Ten of these shafts a year take the travel drive of a greenhouse gantry from one gearmotor to both sides. Positions are from the shaft's middle. The reducer's hollow shaft, 25 H7 and 92 mm long, is centred there; bearings of 25 mm bore are centred at 300 mm each way; coupling hubs, 25 H7, cover 325 to 355 mm each way. Reducer and hubs have keyways for 8 × 7 mm keys. Peak torque is 45 N m, and all of it may leave at one end. The gearmotor hangs on the shaft, and with the reaction of its torque arm it loads the middle by up to 700 N. The air is wet.

Everything slides on from the ends, so the shaft has one diameter throughout: 303 stainless, ground to 24.98 mm, 710 mm long, with 1 mm chamfers. It ends flush with the hubs' 30 mm seats.

Bending governs. 700 N midway between bearings 600 mm apart gives 105 N m, or 84 MPa at the middle keyway, where about 1,250 mm³ is left. Torsion there is 16 MPa.

The middle keyway is 63 mm long and lies inside the reducer. Each end has one of 20 mm, which stops 5 mm short of the end so that the key is held in. If one end takes the full 45 N m, the key's 12 mm straight length presses on the shaft with 75 MPa.

All three keyways are in line, so they are milled in one clamping. The shaft is symmetrical and cannot go in the wrong way round.

The model, in FreeCAD:

```python
"""Cross shaft."""

import FreeCAD as App
import Part
from FreeCAD import Vector

SHAFT_D = 25
SHAFT_LENGTH = 710
SHAFT_PLAY = 0.02
COUPLING_SEAT = 30
KEY, KEY_DEPTH, END_KEY, MID_KEY = (8, 7), 4, 20, 63  # DIN 6885 A
CROSS_KEY = (SHAFT_LENGTH - COUPLING_SEAT) / 2
KEYWAYS = ((-CROSS_KEY, END_KEY), (0, MID_KEY), (CROSS_KEY, END_KEY))


def slot(width, travel, z, start, end):
    r = width / 2
    low, high = z - travel / 2, z + travel / 2
    a, b = Vector(-r, start, low), Vector(-r, start, high)
    c, d = Vector(r, start, high), Vector(r, start, low)
    wire = Part.Wire([
        Part.LineSegment(a, b).toShape(),
        Part.Arc(b, Vector(0, start, high + r), c).toShape(),
        Part.LineSegment(c, d).toShape(),
        Part.Arc(d, Vector(0, start, low - r), a).toShape(),
    ])
    return Part.Face(wire).extrude(Vector(0, end - start, 0))


start = -SHAFT_LENGTH / 2

d = SHAFT_D - SHAFT_PLAY
part = Part.makeCylinder(d / 2, SHAFT_LENGTH, Vector(0, 0, start))
part = part.makeChamfer(1, [e for e in part.Edges if isinstance(e.Curve, Part.Circle)])
for z, length in KEYWAYS:
    part = part.cut(slot(KEY[0], length - KEY[0], z, SHAFT_D / 2 - KEY_DEPTH, SHAFT_D))

result = part
Part.show(result)
```
